Long sheet skirts hang on rails along a shunter's welded frame. Welding pulls the rails out of line, and this part makes up the difference so that the skirts lie flat.

- Rail: 60 mm wide and 750 high, with M8 threads in pairs, 34 mm apart across its middle, at 30, 370 and 700 mm from its lower end.
- Gap between rail and skirt: 3 mm as planned, anywhere from 1 to 5 as built.
- At two of the six rails on each side, two sheets meet over the middle, each on its own row of screws. The corner rails are wider and have one row only.
- The right size is only known when the skirts are fitted, and fitting can't wait for a coat to dry.
- Splash water from the track side.
- The screws press it flat; it carries no other load.
- 144 a year.

Since the gap is measured at fitting, the thickness must be a free choice from stock. The outline is therefore a plain strip that can be cut from any sheet of 1 to 5 mm; 3 mm is the planned one. Galvanised DX51D arrives with its faces protected, so a shim can go from the laser straight to the frame without painting. Its cut edges and holes are bare, and splash water will rust them, most of all on the thicker sheets. That may leave stains, but the shim needs no strength there and the zinc stays on the faces that set the gap.

One strip of 54 x 750 mm runs the full height of a rail. Loose washers at each screw would leave the skirt hollow between them, and up to six would have to be held at once. The strip stays 3 mm inside each long edge of a 60 mm rail, so it doesn't show or catch.

Six holes match the M8 threads. They are 10 mm wide, so that the strip can shift a little while the screws find their threads, and 5 mm of metal is left outside each hole.

The part in build123d (millimetres):

```python
"""Skirt shim. Picked from sheet of 1 to 5 to bring its rail out to the skin; drawn at 3.

x = 0 is the middle of a 60 mm rail, and y is the height above the paving: the rail's lower end lies at y = 185.
"""

from build123d import *

SKIRT_SCREW_Z, SKIRT_PAIR = (215, 555, 885), 34
RAIL_Z = (185, 935)
SHIM_T, SHIM_W, SHIM_HOLE = 3, 54, 10  # the rails stand back from the skin, and are shimmed out to it


def plate(t, outline, holes=(), windows=()):
    """A flat piece from z = 0 to t. holes: (diameter, places); windows: (size, corner radius, places)."""
    with BuildPart() as piece:
        with BuildSketch():
            Rectangle(*outline) if len(outline) == 2 else Polygon(*outline, align=None)
            for d, places in holes:
                with Locations(*places):
                    Circle(d / 2, mode=Mode.SUBTRACT)
            for size, r, places in windows:
                with Locations(*places):
                    RectangleRounded(*size, r, mode=Mode.SUBTRACT)
        extrude(amount=t)
    return piece.part


left = -SHIM_W / 2
right = SHIM_W / 2
columns = (-SKIRT_PAIR / 2, SKIRT_PAIR / 2)
t = SHIM_T
d = SHIM_HOLE

low, high = RAIL_Z

result = plate(t, [(left, low), (right, low), (right, high), (left, high)], [(d, [(x, z) for x in columns for z in SKIRT_SCREW_Z])])
```
